This piece closes the bottom of a selfie stick's grip and takes a 1/4-20 tripod screw on the axis and a wrist cord. The grip's core is an ABS tube, 21.8 mm outside and 19.8 mm inside, with four 1.2 mm ribs at 45° that reach in to 15.9 mm diameter. Foam of 31 mm diameter surrounds it, its end edge rounded by 3 mm. Measured inwards from the core's end, the pole's tail plug lies at 11.8 mm and needs backing, because the tubes are closed against it by hand. On the plug's upper side a lug 3.8 mm wide, with a lead round it, stands 5.0 mm towards the cap; the tripod screw must never reach that lead. On a tripod, with the pole upright, the cap carries 7.4 N and 0.5 N m, and the same 0.75 kg may hang from the cord. We need 100,000 a year.

A thread in plastic would wear out on tripods, so I mould the ABS cap over a knurled brass insert, 8 mm across and 8 mm long. A 1.8 mm floor behind it stops the screw short of the lead.

The spigot is 15.8 mm across, to pass inside the core's ribs, and 11.8 mm long, so that its end backs the tail plug. Beyond the floor it is hollow, with a slot 4.8 mm wide and 5.2 mm deep on the upper side for the lug and its lead. Nine fins in the three other gaps between the ribs reach to 0.03 mm from the core's wall and carry the glue. The upper gap stays free for the lead.

The 22 mm head covers the core's end. A tab 2.2 mm thick carries a 2.8 mm eye, 15 mm from the axis, where the foam's edge has begun to round away and lets the cord past. Outside the eye 3.6 mm of plastic remains, ample for 7.4 N.

The part in CadQuery (millimetres):

```python
"""End cap. The spigot's end backs the pole's tail plug, on which the tubes close.

The pole's axis is y; the core's end lies at y = -230, inwards is +y and the upper side +z.
"""

from math import asin, cos, degrees, radians, sin
import cadquery as cq

DRAFT = 0.6  # degrees, on moulded walls
POLE_TAIL = -217
ANCHOR_T = 1.2
GRIP_END = -230
CORE_D = 21.8
CORE_WALL = 1
CAP_D, CAP_T, CAP_TAB_T = 22, 3.2, 2.2
CAP_TAB_X = -12.5
CAP_TAB_D = 15
CAP_EYE_X = -15
CAP_EYE_D = 2.8
CAP_SPIGOT_D, CAP_SPIGOT_BORE, CAP_SLOT = 15.8, 12.6, 4.8
CAP_FINS, CAP_FIN_ARC = [gap + a for gap in (0, 180, 270) for a in (-24, 0, 24)], 10
INSERT_D = 8
INSERT_L = 8
INSERT_GROOVE_D = 7.4
INSERT_GROOVE_W = 1.5
INSERT_CHAMFER = 0.3


def front(y):
    """A sketch plane in x and z; it faces -y."""
    return cq.Workplane("XZ", origin=(0, y, 0))


def inward(y):
    """A sketch plane in z and x; it faces +y."""
    return cq.Workplane("ZX", origin=(0, y, 0))


def polar(r, angle):
    return r * cos(radians(angle)), r * sin(radians(angle))


def insert_profile():
    """(radius, z) from the inner end out: two knurled bands with a groove between them."""
    r, groove = INSERT_D / 2, (-INSERT_L - INSERT_GROOVE_W) / 2
    return [
        (r - INSERT_CHAMFER, -INSERT_L),
        (r, INSERT_CHAMFER - INSERT_L),
        (r, groove),
        (INSERT_GROOVE_D / 2, groove),
        (INSERT_GROOVE_D / 2, groove + INSERT_GROOVE_W),
        (r, groove + INSERT_GROOVE_W),
        (r, 0),
    ]


face, end = GRIP_END - CAP_T, POLE_TAIL - ANCHOR_T

root = CAP_D / 2 - 0.3
lean = degrees(asin((root - CAP_TAB_D / 2) / -CAP_TAB_X))
(x0, z0), (x1, z1) = polar(root, 90 + lean), polar(CAP_TAB_D / 2, 90 + lean)
tab = (
    front(GRIP_END)
    .moveTo(x0, z0)
    .lineTo(CAP_TAB_X + x1, z1)
    .threePointArc((CAP_TAB_X - CAP_TAB_D / 2, 0), (CAP_TAB_X + x1, -z1))
    .lineTo(x0, -z0)
    .close()
    .extrude(CAP_TAB_T)
    .faces("<Y")
    .edges("not >X")
    .fillet(0.5)
)
cap = front(GRIP_END).circle(CAP_D / 2).extrude(CAP_T, taper=2).faces("<Y").edges().fillet(0.5)
spigot = inward(GRIP_END).circle(CAP_SPIGOT_D / 2).extrude(end - GRIP_END, taper=DRAFT)
part = tab.union(cap).union(spigot)

# fins between the core's ribs carry the glue
fin_l = end - GRIP_END - 1
fin_inner, fin_outer = CAP_SPIGOT_D / 2 - 1, CORE_D / 2 - CORE_WALL - 0.03
fin = (
    inward(GRIP_END)
    .polyline([
        polar(fin_inner, 90 - CAP_FIN_ARC / 2),
        polar(CAP_D / 2, 90 - CAP_FIN_ARC / 2),
        polar(CAP_D / 2, 90 + CAP_FIN_ARC / 2),
        polar(fin_inner, 90 + CAP_FIN_ARC / 2),
    ])
    .close()
    .extrude(fin_l, taper=DRAFT)
    .intersect(inward(GRIP_END).circle(fin_outer).extrude(fin_l, taper=DRAFT))
)
for middle in CAP_FINS:
    part = part.union(fin.rotate((0, 0, 0), (0, -1, 0), middle))

room = end - (face + INSERT_L + 1.8)
bore = front(end).circle(CAP_SPIGOT_BORE / 2).extrude(room, taper=DRAFT)
# clears the tail plug's lug and the lead round it
slot = front(end).center(0, CAP_D / 2).rect(CAP_SLOT, CAP_D).extrude(room, taper=DRAFT)
pocket = (
    cq.Workplane(cq.Plane((0, face, 0), (1, 0, 0), (0, 0, -1)))
    .polyline([(0, -INSERT_L), *insert_profile(), (0, 0)])
    .close()
    .revolve(360, (0, 0, 0), (0, 1, 0))
)
eye = front(GRIP_END).center(CAP_EYE_X, 0).circle(CAP_EYE_D / 2).extrude(CAP_T)

result = part.cut(bore).cut(slot).cut(pocket).cut(eye)
```
